A palletizing robot's waist must turn half a turn each way and be stopped just beyond. This piece swings on the fixed base and is pushed aside by a pin on the turning frame. Measured from the waist axis, its pivot is a 20 mm shoulder screw 580 mm out, with 26 mm between seat and screw head. The pin wears a 72 mm sleeve, travels on a 345 mm radius and passes the piece's full height. Two cast lugs of 32 mm radius stand 427 mm out along the pivot's line and 123 mm to either side, and catch the piece. A skirt of 285 mm radius turns just inside. In a crash the pin pushes with about 110 kN. We need 100 a year, for dusty halls.

The piece has to reach across the pin's path and always be met on a flank. Its tip ends 290 mm from the waist axis. That is 19 mm inside the sleeve's inner edge and 5 mm clear of the skirt.

Its widest place, 68 mm, lies 185 mm from the pivot and meets a lug after 19° of swing. The pin then pushes square to the sloping flank, with a lever of about 209 mm about the pivot. The lug takes 110 x 209 / 185 = 124 kN along a short line, which would dent soft steel, so I choose 450 HB wear plate.

Bending at the lug is 110 kN x 28 mm over a 68 x 25 mm section, about 160 MPa. The outline is flat and laser-cut from 25 mm plate, which leaves 1 mm of end play under the screw head. The 21 mm hole turns freely on the screw, and the edges are broken by 0.3 mm.

CAD program (build123d, mm):

```python
"""Stop dog. The origin is on the pivot, at the underside; the tip points along -X to the waist axis, which lies at x = -580."""

import math
from build123d import *

BURR_BREAK = 0.3
DOG_THICK = 25
DOG_SCREW = (20, 40)
DOG_TIP = (275, 15)
DOG_BELLY = (185, 34)


def polar(radius, angle, centre=(0, 0)):
    return centre[0] + radius * math.cos(math.radians(angle)), centre[1] + radius * math.sin(math.radians(angle))


def contour(circles):
    """The face inside a belt laid anticlockwise round circles (x, y, radius); a negative radius is a hollow."""
    if len(circles) == 1:
        return Face(Wire.make_circle(circles[0][2], Plane(circles[0][:2])))
    following = circles[1:] + circles[:1]
    normals = [math.degrees(math.atan2(b[1] - a[1], b[0] - a[0]) - math.acos((a[2] - b[2]) / math.dist(a[:2], b[:2]))) for a, b in zip(circles, following)]
    edges = []
    for k, (a, b) in enumerate(zip(circles, following)):
        sweep = (normals[k] - normals[k - 1]) % 360 - (360 if a[2] < 0 else 0)
        edges.append(Edge.make_three_point_arc(*(polar(a[2], normals[k - 1] + sweep * share, a) for share in (0, 0.5, 1))))
        edges.append(Edge.make_line(polar(a[2], normals[k], a), polar(b[2], normals[k], b)))
    return Face(Wire(edges))


def stop_dog_blank():
    """The frame's stop pin swings it aside, so that the waist is stopped only past half a turn each way; its tip stays well inside the pin's circle, so it is always pushed on a flank"""
    belly = (-DOG_BELLY[0], 0, DOG_BELLY[1])
    with BuildPart() as dog:
        with BuildSketch():
            add(contour([(-DOG_TIP[0], 0, DOG_TIP[1]), belly, (0, 0, 32), belly]))
            Circle(DOG_SCREW[0] / 2 + 0.5, mode=Mode.SUBTRACT)
        extrude(amount=DOG_THICK)
    return dog.part


with BuildPart() as dog:
    add(stop_dog_blank())
    chamfer(dog.faces().filter_by(Axis.Z).edges(), BURR_BREAK)

result = dog.part
```
